Twelve power transistors and a circuit board need a common base that leads their heat into a cast frame. At a short peak of 28 A the transistors give off about 10 W a bridge, for two bridges, plus switching losses. x runs along the product from its middle, y across.

- Frame: 8 mm bosses, tapped M4, at (133, ±75) and (160, ±75).
- Transistors, each held by an M3 screw over a thin insulating sheet: (163.5, ±63), (151, ±63), (138.5, ±63), (126, ±63), (104, ±55.7), (94, ±47.9).
- Board standoffs with M3 studs: (86, ±24), (164.5, ±35.5), (164.5, 0).
- Room: x = 78 to 171. Side walls stand at y = ±80.7 from x = 130 on. Toward the middle of the product the room is cut off from (112, ±74) to (78, ±47).
- Keep open: screw wells 7.6 mm across at (143, ±75).

One goes in each product, 100,000 a year.

Everything here mounts on one plane, so a flat blank does the job. I stamp it from 5052-H32 aluminium, which conducts well and takes a thread.

It is 3 mm thick. That gives the M3 screws and studs six turns of thread, so no nuts are needed. The 17 M3 holes are drilled and tapped after blanking. Four 4.5 mm holes take the frame's screws.

The main outline runs from x = 80 to 170 and to y = ±68.5, under all the transistors, and slants in toward the waist with the room. Two tabs on each side reach out to y = ±80, over the bosses. Heat leaves through these four joints. The gap between the tabs, from x = 139 to 153.5, keeps the screw wells open. One outer corner on each side is rounded to 5 mm, where the frame's wall is closest.

The part in FreeCAD (millimetres):

```python
"""Heat plate."""

import math
import FreeCAD as App
import Part
from FreeCAD import Vector

SIDE_Y = 75  # row of bosses along each side
CARGO_X = (133, 160)
HEAT_PLATE_T = 3
STANDOFFS = [(86, 24), (86, -24), (164.5, 35.5), (164.5, 0), (164.5, -35.5)]
HEAT_PLATE = [(80, 44, 3), (111, 68.5, 3), (127, 68.5, 2), (127, 80, 5), (139, 80, 2), (139, 68.5, 2), (153.5, 68.5, 2), (153.5, 80, 2), (170, 80, 2)]
TRANSISTORS = [(163.5, 63, 0), (151, 63, 0), (138.5, 63, 0), (126, 63, 0), (104, 55.7, 38), (94, 47.9, 38)]  # screw X, Y and turn


def outline(corners):
    """A polygon through (x, y, corner radius), counter-clockwise."""
    arcs = []
    for k, (x, y, radius) in enumerate(corners):
        before, here, after = Vector(*corners[k - 1][:2]), Vector(x, y, 0), Vector(*corners[(k + 1) % len(corners)][:2])
        a, b = (here - before).normalize(), (after - here).normalize()
        half = a.getAngle(b) / 2
        setback = radius * math.tan(half)
        middle = here + (b - a).normalize() * (radius / math.cos(half) - radius)
        arcs.append((here - a * setback, middle, here + b * setback))
    edges = []
    for k, (start, middle, end) in enumerate(arcs):
        edges.append(Part.LineSegment(arcs[k - 1][2], start).toShape())
        edges.append(Part.Arc(start, middle, end).toShape())
    return Part.Face(Part.Wire(edges))


def symmetric(corners):
    """The whole outline from its +Y side."""
    return [(x, -y, r) for x, y, r in corners] + corners[::-1]


def pairs(points):
    return [(x, side * y) for x, y in points for side in (1, -1)]


def holes(points, radius):
    return [Part.makeCylinder(radius, HEAT_PLATE_T + 2, Vector(x, y, -1)) for x, y in points]


CARGO_SCREWS = pairs([(x, SIDE_Y) for x in CARGO_X])
TRANSISTOR_SCREWS = pairs([(x, y) for x, y, turn in TRANSISTORS])

plate = outline(symmetric(HEAT_PLATE)).extrude(Vector(0, 0, HEAT_PLATE_T))
plate = plate.cut(holes(CARGO_SCREWS, 4.5 / 2))
plate = plate.cut(holes(TRANSISTOR_SCREWS + STANDOFFS, 3 / 2))  # M3

result = plate
Part.show(result)
```
